Splashes must not follow a motor's shaft into its housing on a small paddle boat. Design the seal.

The steel shaft is 2 mm across and turns either way, at about 200 rpm in use and up to 6,800 rpm when the wheel is lifted out of the water. Round it is a gland 7 mm across and 1.1 mm long. One end is a plastic wall with a 2.6 mm shaft hole. The other is the motor's fixed nose, 6 mm across, which may keep the seal in but not press on it.

The motor has only 0.75 mN m to give at its running point, so the seal may take 0.3 at most. There is no water pressure. Grease is allowed. We need 100 a year and don't want a mould for them.

Drag decides this part. A moulded lip seal would need a tool, while a flat washer can be cut by laser from soft silicone sheet, the bore first while the sheet still holds it.

The outside is 7.2 mm, 0.2 tight in the gland, so the washer stays put while the shaft turns. The bore is 1.9 mm, only 0.1 tight on the shaft. With PTFE grease I estimate 0.13 mN m of drag, and 0.27 at the tight end of the tolerances. Both are under 0.3 but should be measured.

At 0.8 mm thick in a 1.1 mm gland, the washer has 0.3 mm of end room. It fills about 30 of 39 mm³, or 78%, so it can swell without being clamped by the motor's nose.

The part in CadQuery (millimetres):

```python
"""Shaft seal."""

import cadquery as cq

SHAFT_SEAL_D, SHAFT_SEAL_BORE, SHAFT_SEAL_T = 7.2, 1.9, 0.8  # 0.2 tight in the gland and 0.1 on the shaft

seal = (
    cq.Workplane("XY")
    .circle(SHAFT_SEAL_D / 2)
    .circle(SHAFT_SEAL_BORE / 2)
    .extrude(SHAFT_SEAL_T)
)

result = seal
```
